Wanted: the outer half of a left-hand mecanum wheel, 64 mm across. It closes over nine rollers already standing in the inner half, and it fixes the wheel to its drive.

Datum: wheel's middle plane and axis, +z outward.
- Rollers: every 40°, 26.2 mm from the axis, at 45°. The one on +x rises toward -y. Bodies are barrels, 11.6 mm across at the middle and 8.8 mm toward the ends, and end 13.5 mm from their middles; their 2 mm pins end at 15.75.
- The inner half meets this one at z = 0. It has 3.15 mm holes at radius 12 and 60°, 180°, 300°, with free room behind to z = -5. Pilots for 2.2 x 8 mm screws are at 0°, 120°, 240° and need at least 6 mm of screw.
- The drive's hexagon, 7.4 mm across flats at its foot at z = -1.8 and with 0.6° draft from there, ends at z = 5.4. A 1.4 mm screw clamps this half on it.

All nine pins must find their places in one push. Stay within radius 31.5 and z = 20. Rollers push with up to 3.1 N across their pins and 2.2 N along them. 10,000 a year.

Lowering one part onto nine slanted pins is the hard step. Each pin stands 2 mm beyond its lug's face at 45°, so the seats meet the pins over the last 2 x 1.41 = 2.8 mm. Three dowels 4.5 mm long reach the inner half before that and set position and angle. The seats are 2.12 mm wide, open along the axle and funnelled, so the pins slide in.

The rim is a folded, saw-toothed shell with a lug for each roller end, and it draws straight from the mould. A 38.8 mm drum and a 1.5 mm web carry it. The web is at the middle plane, so screw heads sit deep inside the wheel. An 8 mm screw leaves 6.5 mm for the inner half.

In the centre an 11.2 mm boss holds a hexagonal socket 5.4 mm deep. Its 1.5 mm floor, with a 1.6 mm hole, is what the drive's screw clamps. I mould it in ABS.

The model, in CadQuery:

```python
"""Left outer hub."""

from math import cos, radians, sin, sqrt, tan
import cadquery as cq

DRAFT, FINE_DRAFT = 1.0, 0.6
PITCH = 8.0
WHEEL_D, WHEEL_W, TRACK = 64.0, 29.0, 96.0
MOTOR_X = 8.6
LEAD_IN = 0.3
GEAR_Z = (15.45, 16.75, 18.35, 20.8)  # underside of each gear in the drive, along the motor's shaft
GEAR_FACE = (0.9, 1.2, 2.0, 4.4)
KNOCK_GAP = 0.2
GEAR_TOP = GEAR_Z[3] + GEAR_FACE[3]
CLUTCH_L = 7.6
CLUTCH_TOP = GEAR_TOP + CLUTCH_L
THRUST_COLLAR_H = 0.3
SHAFT_END_PLAY = 0.1
JOURNAL_L = 2.8
DOME_Z = CLUTCH_TOP + THRUST_COLLAR_H + SHAFT_END_PLAY
NOSE_TOP = DOME_Z + JOURNAL_L
CROSS_Z = NOSE_TOP + KNOCK_GAP
WHEEL_CLEAR_D = 1.6
ROLLERS, ROLLER_ANGLE = 9, 45.0
ROLLER_D = 11.6
ROLLER_R = (WHEEL_D - ROLLER_D) / 2
CORE_L = 27.0
ROLLER_PIN_D, ROLLER_PIN_L, SEAT_END_PLAY = 2.0, 31.5, 0.15
SEAT_PLAY, SEAT_LEAD = 0.12, 0.5  # the inner half grips each pin, the outer half is funnelled onto them
LUG_FACE, LUG_T = CORE_L / 2 + 0.25, 3.8  # along the roller
RIM_T, RAMP_T = 1.9, 1.8
RIM_LUG = [(14.5, 28.2), (18.5, 30.5), (24.0, 30.6)]  # angle, radius: the arc over one lug
RIM_FALL = [(44.0, 27.6), (52.0, 27.3)]  # and on to the next
RIM_DRAFT, RIM_FACE_R, RIM_SHOULDER = 3.0, 26.6, (30.6, 10.0)
RAMP_TURN, RAMP_ANGLE, RAMP_FOOT, RAMP_FLOOR_R, RAMP_FLOOR_LEAN = 37.5, 31.0, 5.0, 20.0, 8.0
DRUM_D, DRUM_WALL, WEB_T = 38.8, 1.3, 1.5
HUB_SCREWS = 3
HUB_SCREW_R = 12.0
HUB_CLEAR_D = 2.5
HUB_DOWEL_D, HUB_DOWEL_L = 3.0, 4.5  # the dowels meet the inner half before the seats meet the pins
HEX_AF, HEX_PLAY, HUB_SOCKET_D = 7.4, 0.1, 11.2
COUPLING_L = 8.6
COUPLING_FLANGE_T = 1.4
HEX_L = COUPLING_L - COUPLING_FLANGE_T
WHEEL_Z = TRACK / 2 - MOTOR_X  # the wheel's middle, along the motor's shaft
HUB_SOCKET_L = CROSS_Z + COUPLING_L - WHEEL_Z  # the screw clamps the socket's floor on the coupling's end


def lean(depth, draft=FINE_DRAFT):
    """How far a drafted wall leans over its depth."""
    return depth * tan(radians(draft))


def turned(profile):
    """A body of revolution about z through the points (radius, z)."""
    return cq.Workplane("XZ").polyline(profile).close().revolve(360, (0, 0, 0), (0, 1, 0))


def cone(r_low, r_high, height, z=0.0):
    """A cone about the axle, standing on z."""
    return turned([(0, z), (r_low, z), (r_high, z + height), (0, z + height)])


def around(body, count=ROLLERS, radius=0.0, start=0.0):
    """Copies of a body, evenly turned about the axle."""
    return (
        cq.Workplane("XY")
        .polarArray(radius, start, 360, count)
        .eachpoint(lambda place: body.val().moved(place), True)
    )


def above(workplane):
    """The room on the upper side of a workplane."""
    return workplane.rect(4 * WHEEL_D, 4 * WHEEL_D).extrude(2 * WHEEL_D)


def dowel(d, length):
    return turned([(0, 0), (d / 2, 0), (d / 2 - lean(length), length - LEAD_IN), (d / 2 - LEAD_IN, length), (0, length)])


def roller_plane(offset=0.0):
    """The workplane across roller 0 of a right-hand wheel, offset from its middle along the roller."""
    angle = radians(ROLLER_ANGLE)
    plane = cq.Plane((ROLLER_R, 0, 0), (1, 0, 0), (0, sin(angle), cos(angle)))
    return cq.Workplane(plane).workplane(offset=offset)


def hub_tooth(lug=0.0, ramp=0.0, floor=None):
    """The fold of a right-hand rim that carries roller 0: behind the lug's face and above the ramp, each set back as given."""
    under, turn, slope = WHEEL_W / 2 - RIM_T, radians(RAMP_TURN), radians(RAMP_ANGLE)
    out, along = cq.Vector(cos(turn), sin(turn), 0), cq.Vector(-sin(turn), cos(turn), 0)
    normal = cq.Vector(0, 0, cos(slope)) - along * sin(slope)
    ramp_plane = cq.Plane(along * RAMP_FOOT + cq.Vector(0, 0, under), out, normal)
    tooth = (
        cq.Workplane("XY")
        .box(WHEEL_D / 2 - DRUM_D / 2 + 2, WHEEL_D / 2, WHEEL_W / 2, centered=(False, True, False))
        .translate((DRUM_D / 2 - DRUM_WALL / 2, 0, 0))
        .rotate((0, 0, 0), (0, 0, 1), RAMP_TURN)
        .intersect(above(roller_plane(LUG_FACE + lug)))
        .intersect(above(cq.Workplane(ramp_plane).workplane(offset=ramp)))
    )
    if floor:
        floor_plane = cq.Plane(
            out * floor + cq.Vector(0, 0, WHEEL_W / 2), along, out + cq.Vector(0, 0, lean(1, RAMP_FLOOR_LEAN))
        )
        tooth = tooth.intersect(above(cq.Workplane(floor_plane)))
    return tooth


def rim_outline(z, inset):
    """The rim seen along the axle: a round crest over each lug, and a long fall to the next."""

    def spots(rows, k):
        turns = [(radians(angle + k * 360 / ROLLERS), r - inset) for angle, r in rows]
        return [(r * cos(a), r * sin(a)) for a, r in turns]

    rim = cq.Workplane("XY", origin=(0, 0, z)).moveTo(*spots(RIM_LUG, 0)[0])
    for k in range(ROLLERS):
        rim = rim.threePointArc(*spots(RIM_LUG, k)[1:])
        for spot in spots(RIM_FALL, k) + spots(RIM_LUG, k + 1)[:1]:
            rim = rim.lineTo(*spot)
    return rim.close().val()


def pin_seat(d):
    """The room of one roller pin's end, the way in for it along the axle, and a funnel round both."""
    end = ROLLER_PIN_L / 2 + SEAT_END_PLAY
    tip, wide = end / sqrt(2), d / 2 / sqrt(2)
    way_in = (
        cq.Workplane("YZ", origin=(ROLLER_R, 0, 0))
        .polyline([(0, 0), (tip + wide + 0.15, 0), (tip + wide, tip - wide), (tip, tip)])
        .close()
        .extrude(d / 2 + 0.002, both=True)
    )
    run, width = end - LUG_FACE + d / 4, d + 4 * SEAT_LEAD
    funnel = (
        roller_plane(LUG_FACE - SEAT_LEAD)
        .center(0, run / 2)
        .slot2D(run + width, width, 90)
        .extrude(2.4 * SEAT_LEAD, taper=45)
    )
    return (
        roller_plane()
        .circle(d / 2)
        .extrude(end)
        .union(way_in)
        .union(funnel)
        .intersect(above(roller_plane(LUG_FACE - SEAT_LEAD / 2)))
    )


def hub_rim(seat_d):
    """The folded, saw-toothed rim and the drum of a right-hand half, with the open seats of the pins."""
    top, under, drum = WHEEL_W / 2, WHEEL_W / 2 - RIM_T, DRUM_D / 2
    foot = drum - lean(top, DRAFT)
    crests = cq.Solid.makeLoft([rim_outline(z, lean(z - top / 2, RIM_DRAFT)) for z in (top / 4, top + 1)], True)
    # the lugs fall away toward the wheel's face
    shoulder = (
        cq.Workplane("XZ")
        .moveTo(RIM_FACE_R, top)
        .radiusArc(RIM_SHOULDER, PITCH)
        .lineTo(WHEEL_D / 2, top / 2)
        .lineTo(WHEEL_D / 2, top + 1)
        .lineTo(RIM_FACE_R - 2, top + 1)
        .close()
        .revolve(360, (0, 0, 0), (0, 1, 0))
    )
    return (
        cq.Workplane("XY", origin=(0, 0, under))
        .circle(WHEEL_D / 2)
        .extrude(RIM_T)
        .union(around(hub_tooth()))
        .intersect(cq.Workplane(obj=crests))
        .cut(shoulder)
        .union(cone(foot, drum, top))
        .cut(around(hub_tooth(LUG_T, RAMP_T, RAMP_FLOOR_R)))
        .cut(around(pin_seat(seat_d)))
        .cut(cone(foot - DRUM_WALL, drum - DRUM_WALL, top - WEB_T, WEB_T))
    )


half = hub_rim(ROLLER_PIN_D + SEAT_PLAY).mirror("XZ")

half = half.union(cone(HUB_SOCKET_D / 2 + 0.15, HUB_SOCKET_D / 2, HUB_SOCKET_L + WEB_T))
socket = (
    cq.Workplane("XY")
    .polygon(6, HEX_AF + HEX_PLAY - 2 * lean(HEX_L - HUB_SOCKET_L), circumscribed=True)
    .extrude(HUB_SOCKET_L, taper=FINE_DRAFT)
    .rotate((0, 0, 0), (0, 0, 1), 30)
)
half = half.cut(socket)
half = half.cut(cq.Workplane("XY").circle(WHEEL_CLEAR_D / 2).extrude(WHEEL_W, both=True))

pin = dowel(HUB_DOWEL_D, HUB_DOWEL_L).rotate((0, 0, 0), (1, 0, 0), 180)
half = half.union(around(pin, HUB_SCREWS, HUB_SCREW_R, 180))

screw_holes = (
    cq.Workplane("XY")
    .polarArray(HUB_SCREW_R, 0, 360, HUB_SCREWS)
    .circle(HUB_CLEAR_D / 2)
    .extrude(WHEEL_W, both=True)
)
half = half.cut(screw_holes)

result = half
```
